Needed: 600 axles a year for a toy solar car that children assemble by hand, with no measuring. Along the axle from the car's centre plane, it turns in two plain 4.3 mm holes whose middles lie at ±23.3 mm, and it carries a wheel from −29 to −25, a gear from 25 to 31.7 and a second wheel from 31.7 to 35.7, all pushed on by thumb over 3.94 mm bores. A hand leaning on the car puts 26 N on one axle, shared by the two holes, and the motor adds 1.25 mN m.

The bores and holes call for a smooth, accurate 4 mm rod, and bright bar to h9 already is one. It is sawn to length and its diameter left alone. With the bar between 3.97 and 4.00 mm, the hubs grip by 0.03 to 0.06 mm. Type 303 stainless machines cleanly and won't rust in damp hands.

Bending is worst at the gear-side hole: 11.6 N at the wheel x 10.4 mm, over a section modulus of 6.28 mm³, is 19 MPa. Strength is no concern.

Wheels and gear span 64.7 mm. The rod is 80 mm long, so a child can set them a few millimetres out and still have full grip. It has no shoulders or flats, so either end can go first. Both ends have a 0.3 mm chamfer to start the hubs.

The part in CadQuery (millimetres):

```python
"""Axle, along z. Its end on z = 0 lies at -33.5 mm from the car's centre plane, and +z points to the gear side."""

import cadquery as cq

AXLE_D, AXLE_L = 4, 80
AXLE_CHAMFER = 0.3  # lead-in

result = (
    cq.Workplane("XY")
    .circle(AXLE_D / 2)
    .extrude(AXLE_L)
    .edges("%CIRCLE")
    .chamfer(AXLE_CHAMFER)
)
```
